- Seat for the floating rear bearing of a servo motor, set in the hub of a die-cast aluminium housing.
- The bearing is 52 mm outside and 15 mm wide. Its outer ring must slide along the axis, pushed by a wave spring that takes another 2 mm behind it.
- Radial load up to 581 N, at up to 4,000 rpm.
- The housing works between 0 and 125 °C; the bearing must not become loose in its seat.
- The aluminium is cast round the part, which must not creep or turn in it afterwards. The seat is finish-bored together with the housing.
- The hub is 64 mm outside.
- Needed: 5,000 a year.

A bearing in bare aluminium would gain about 52 × 0.00001 × 105 = 0.055 mm of play when the housing warms from 20 to 125 °C, and its outer ring would start to creep. A ring of C45 expands with the bearing. Only the grip of the 3 mm of aluminium round it eases with the heat, which widens the bore by about a quarter of that play: 3 × 71 / (3 × 71 + 3 × 210) = 0.25, or 0.014 mm. The fit stays a close sliding one.

It is turned 58 mm outside and 51.2 inside. The 0.8 mm left on the bore's diameter comes off after casting, when the seat is bored to 52 G6 with the housing. The 3 mm wall leaves another 3 mm of aluminium round it in the hub. The length of 17 mm takes the bearing and the compressed spring, so both slide on steel.

A groove 4 mm wide and 1 mm deep runs round the middle of the outside. The casting fills it and locks the ring along the axis; 2 mm of steel remain under it. As the aluminium cools it shrinks onto the ring's knurled outside, which keeps it from turning. A smooth ring would be held by friction alone, and warming from 20 to 125 °C takes 58 × 0.00001 × 105 = 0.061 mm off the shrinkage that gives it. So the knurl is straight, with 182 teeth at 1 mm pitch, cut 0.4 mm deep and 58 mm over its crests. A chamfer of 0.5 mm at the front of the bore leads the bearing in.

CAD program (FreeCAD, mm):

```python
"""Rear bearing seat, as finish-bored in the housing."""

import FreeCAD as App
import Part
from FreeCAD import Vector

LEAD_IN = 0.5
REAR_OD = 52
REAR_W = 15
REAR_Z = 115
REAR_SEAT_OD = 58
ANCHOR_W, ANCHOR_DEPTH = 4, 1
KNURL_TEETH, KNURL_DEPTH = 182, 0.4  # straight, pitch 1
WAVE_H = 2
POCKET_Z = REAR_Z + REAR_W + WAVE_H

bore = REAR_OD
outside = REAR_SEAT_OD
width = POCKET_Z - REAR_Z

a, b, groove = bore / 2, outside / 2, (width - ANCHOR_W) / 2
seat = Part.makeCylinder(b, width)
seat = seat.cut(Part.makeCylinder(a, width + 2, Vector(0, 0, -1)))
seat = seat.cut(Part.makeCone(a + LEAD_IN, a, LEAD_IN))

anchor = Part.makeCylinder(b + 1, ANCHOR_W, Vector(0, 0, groove))
anchor = anchor.cut(Part.makeCylinder(b - ANCHOR_DEPTH, ANCHOR_W, Vector(0, 0, groove)))
seat = seat.cut(anchor)

# the knurl's grooves, V-shaped at 90 degrees
x, r = b + 0.05, KNURL_DEPTH + 0.05
corners = [Vector(x + r, 0, -1), Vector(x, r, -1), Vector(x - r, 0, -1), Vector(x, -r, -1)]
notch = Part.Face(Part.makePolygon(corners + corners[:1])).extrude(Vector(0, 0, width + 2))
notches = [
    notch.rotated(Vector(0, 0, 0), Vector(0, 0, 1), i * 360 / KNURL_TEETH)
    for i in range(KNURL_TEETH)
]
seat = seat.cut(notches)

result = seat
Part.show(result)
```
